Each end of a light 16 mm air cylinder is closed and mounted by this piece, 40,000 a year. Outwards from the mounting face, an M16 x 1.5 nose, 17 mm long, passes the bracket and holds a 6 x 8 x 10 mm bush and a 6 x 10 x 3.6 mm wiper seal for the 6 mm rod. Inwards come an M5 port at 7.5 mm, the end of the 0.6 mm barrel wall at 13.7 mm, a 14 x 1 mm O-ring, and a 7 x 10 x 2.4 mm cushion seal. A 7 mm sleeve dives through that seal to 0.8 mm. The piston stops at 21.2 mm on a soft ring, 10.4 x 14 mm, with a 3 mm gap in it. Trapped air must bypass the cushion seal through an M4 x 0.5 needle valve with a 3 mm bore and 1.6 mm seat, set from the port's side. Proof pressure is 15 bar, pulling with 260 N.

Low mass points to aluminium: about 18 g in 6061, against 52 g in steel. Bar is turned from both ends, milled and drilled. Bush seat, cushion seal groove and spigot are all cut from the inner end, which keeps them true to each other.

The spigot has a square shoulder and a 14.9 mm groove with a sloped side, into which the barrel is rolled. An 8.2 mm bore leaves 0.6 mm round the diving sleeve, so air still reaches the port.

The needle hole lies parallel to the port, 7.2 mm off the axis. A 1.1 mm duct leads to it from the inner face, where the soft ring's gap must lie over it, and a radial drilling leads on from its seat to the bore; a pressed ball closes that drilling's mouth. The duct passes between two seal grooves with walls of only about 0.55 mm, the piece's weak spot. Staked edges keep needle and soft ring in.

CAD program (FreeCAD, mm):

```python
"""End cap."""

import math
import FreeCAD as App
import Part
from FreeCAD import Vector

BORE = 16
EDGE = 0.2
POINT = 0.3  # length of a 118 degree drill point, in diameters
CAP_D, CAP_AF, CAP_L, CAP_CH = 22, 20, 12.5, 0.4
NOSE_D = 16
NOSE_L = 17
NOSE_THREAD = 13.5
NOSE_CH = 1
NECK_D, NECK_W = 14, 2.15
COLLAR_D, COLLAR_L, CRIMP_LAND, CRIMP_L = 17.6, 1.2, 1.1, 1
CRIMP_D = 14.9
SPIGOT_D, SPIGOT_L = 15.97, 7.7
PORT_D = 5
PORT_Z = 7.5
THROAT_D = 8.2
WAY_D, MOUTH_D = 6.8, 7.6  # round the rod, and round the wiper lip
SEAL_GROOVE_D = 10
SEAL_GROOVE_W = 2.65
ROD_SEAL_Z, CUSHION_SEAL_Z = -15.5, 15.2
BUSH_D, BUSH_L, BUSH_Z, BUSH_LEAD = 8, 10, -11.5, 0.5  # ISO 3547 bush
GLAND_W = 1.3
GLAND_DEPTH = 0.78
GLAND_Z = 16.6
BUMPER_OD = 14
BUMPER_ID = 10.4
BUMPER_SUNK = 1.5
FLARE, FLARE_H, FLARE_WALL = 0.3, 0.5, 0.6
NEEDLE_Y, NEEDLE_Z = 7.2, 9.5
NEEDLE_D = 4
NEEDLE_P = 0.5
NEEDLE_BODY_L = 7.2
CONE_D, TIP_D, CONE_L = 2, 1.2, 2.4
TAPPED_X, CORE_X, CHAMBER_D, CHAMBER_X, CHAMBER_LEAD = 2.25, 1.5, 3, -2.5, 30  # a cone leads from the thread's core into the sealing bore
SEAT_D, SEAT_END = 1.6, -5
NEEDLE_OPEN, NEEDLE_TURNS = 1, 2.5  # turns from shut, as set and at most
LEDGE_D, LEDGE_H, LEDGE_ARC, PUNCH_D = 3, 0.8, 220, 4.4  # staked over the needle; it bears 1100 N
DUCT_D, DUCT_R, DUCT_ANGLE, DUCT_DEPTH = 1.1, 6.1, 108, 9.9
BYPASS_ANGLE, BYPASS_DEPTH = 126, 7.5
BALL_SEAT_D = 2.47
BALL_SEAT_L = 2.2
CAP_END = CAP_L + SPIGOT_L
CRIMP_Z = CAP_L + COLLAR_L
RAMP_Z = CRIMP_Z + CRIMP_LAND
NEEDLE_L = NEEDLE_BODY_L + CONE_L
NEEDLE_CORE = NEEDLE_D - NEEDLE_P
LEAD_APEX = CORE_X - NEEDLE_CORE / 2 / math.tan(math.radians(CHAMBER_LEAD))
SEAT_X = CHAMBER_X - POINT * (CHAMBER_D - SEAT_D)
NEEDLE_TOP = SEAT_X - CONE_L * (SEAT_D - TIP_D) / (CONE_D - TIP_D) + NEEDLE_L + NEEDLE_OPEN * NEEDLE_P
LEDGE_X = NEEDLE_TOP + (NEEDLE_TURNS - NEEDLE_OPEN) * NEEDLE_P
ORIGIN, Y, Z = Vector(0, 0, 0), Vector(0, 1, 0), Vector(0, 0, 1)
VALVE = App.Placement(Vector(0, NEEDLE_Y, NEEDLE_Z), App.Rotation(Y, 90))  # the needle's axis, z outward
DUCT = (DUCT_R * math.cos(math.radians(DUCT_ANGLE)), DUCT_R * math.sin(math.radians(DUCT_ANGLE)))
BYPASS = App.Placement(ORIGIN, App.Rotation(Z, BYPASS_ANGLE)) * App.Placement(Vector(CAP_D / 2, 0, NEEDLE_Z), App.Rotation(Y, 90))  # its mouth, z outward


def section(*corners):
    """Half section of a round piece, from (diameter, z) corners."""
    points = [Vector(d / 2, 0, z) for d, z in corners]
    return Part.Face(Part.makePolygon(points + points[:1]))


def band(inner, outer, z, width):
    """Half section of a plain ring or groove."""
    return section((inner, z), (outer, z), (outer, z + width), (inner, z + width))


def turn(profile, arc=360):
    """Solid swept by a half section about the z axis."""
    return profile.revolve(ORIGIN, Z, arc)


def drilling(d, depth):
    """A drilled hole with its 118 degree point, down from z = 0."""
    return turn(section((0, 0), (d, 0), (d, -depth), (0, -depth - POINT * d)))


def valve_hole(staked):
    """Thread, lead-in cone, sealing bore and seat, on the needle's axis."""
    hole = turn(section((0, CAP_D), (NEEDLE_D, CAP_D), (NEEDLE_D, TAPPED_X), (NEEDLE_CORE, TAPPED_X), (NEEDLE_CORE, CORE_X), (0, LEAD_APEX)))
    for d, end in ((CHAMBER_D, CHAMBER_X), (SEAT_D, SEAT_END)):
        hole = hole.fuse(drilling(d, CORE_X - end).translated(Vector(0, 0, CORE_X)))
    if staked:  # a ring punch pushes the high side of the mouth down into a ledge that keeps the needle in
        hole = hole.fuse(turn(band(0, PUNCH_D, LEDGE_X + LEDGE_H, CAP_D)))
        ledge = turn(band(LEDGE_D, PUNCH_D, LEDGE_X, LEDGE_H), LEDGE_ARC)
        hole = hole.cut(ledge.rotated(ORIGIN, Z, -90 - LEDGE_ARC / 2))
    return hole.removeSplitter()


staked = True

cap = turn(section(
    (MOUTH_D, -NOSE_L), (NOSE_D - 2 * NOSE_CH, -NOSE_L), (NOSE_D, NOSE_CH - NOSE_L), (NOSE_D, 0),
    (CAP_D - 2 * CAP_CH, 0), (CAP_D, CAP_CH), (CAP_D, CAP_L - CAP_CH), (CAP_D - 2 * CAP_CH, CAP_L),
    (COLLAR_D, CAP_L), (COLLAR_D, CRIMP_Z - EDGE), (COLLAR_D - 2 * EDGE, CRIMP_Z),  # the barrel butts on this square shoulder
    (CRIMP_D, CRIMP_Z), (CRIMP_D, RAMP_Z), (SPIGOT_D, RAMP_Z + CRIMP_L),
    (SPIGOT_D, CAP_END - 3 * EDGE), (SPIGOT_D - 2 * EDGE, CAP_END), (THROAT_D, CAP_END), (THROAT_D, BUSH_Z + BUSH_L + BUSH_LEAD),
    (BUSH_D, BUSH_Z + BUSH_L), (BUSH_D, BUSH_Z), (WAY_D, BUSH_Z), (WAY_D, ROD_SEAL_Z), (MOUTH_D, ROD_SEAL_Z)))
cap = cap.cut(turn(band(NECK_D, NOSE_D, NOSE_THREAD - NOSE_L, NECK_W)))  # thread relief
cap = cap.cut(turn(band(BORE - 2 * GLAND_DEPTH, BORE, GLAND_Z, GLAND_W)))
for z in (ROD_SEAL_Z, CUSHION_SEAL_Z):
    cap = cap.cut(turn(band(0, SEAL_GROOVE_D, z, SEAL_GROOVE_W)))
cap = cap.cut(turn(band(BUMPER_ID, BUMPER_OD, CAP_END - BUMPER_SUNK, BUMPER_SUNK)))
cap = cap.common(Part.makeBox(CAP_AF, CAP_AF, 3 * CAP_END, Vector(-CAP_AF / 2, -CAP_AF / 2, -1.5 * CAP_END)))  # four flats
cap = cap.cut(Part.makeCylinder(PORT_D / 2, CAP_D, Vector(0, 0, PORT_Z), Vector(1, 0, 0)))
cap = cap.cut(valve_hole(staked).transformed(VALVE.toMatrix()))
cap = cap.cut(drilling(DUCT_D, DUCT_DEPTH).translated(Vector(*DUCT, CAP_END)))  # from the trapped air to the needle's chamber
# radial, from under the seat to the port side; a ball plugs the reamed mouth
cap = cap.cut(drilling(DUCT_D, BYPASS_DEPTH).transformed(BYPASS.toMatrix()))
cap = cap.cut(drilling(BALL_SEAT_D, BALL_SEAT_L).transformed(BYPASS.toMatrix()))
if staked:  # a flared lip keeps the bumper in
    lip, bevel = [
        turn(section((d, CAP_END), (d, CAP_END - FLARE_H), (d + 2 * FLARE, CAP_END)))
        for d in (BUMPER_ID, BUMPER_ID - 2 * FLARE_WALL)]
    cap = cap.fuse(lip).removeSplitter().cut(bevel)

result = cap
Part.show(result)
```
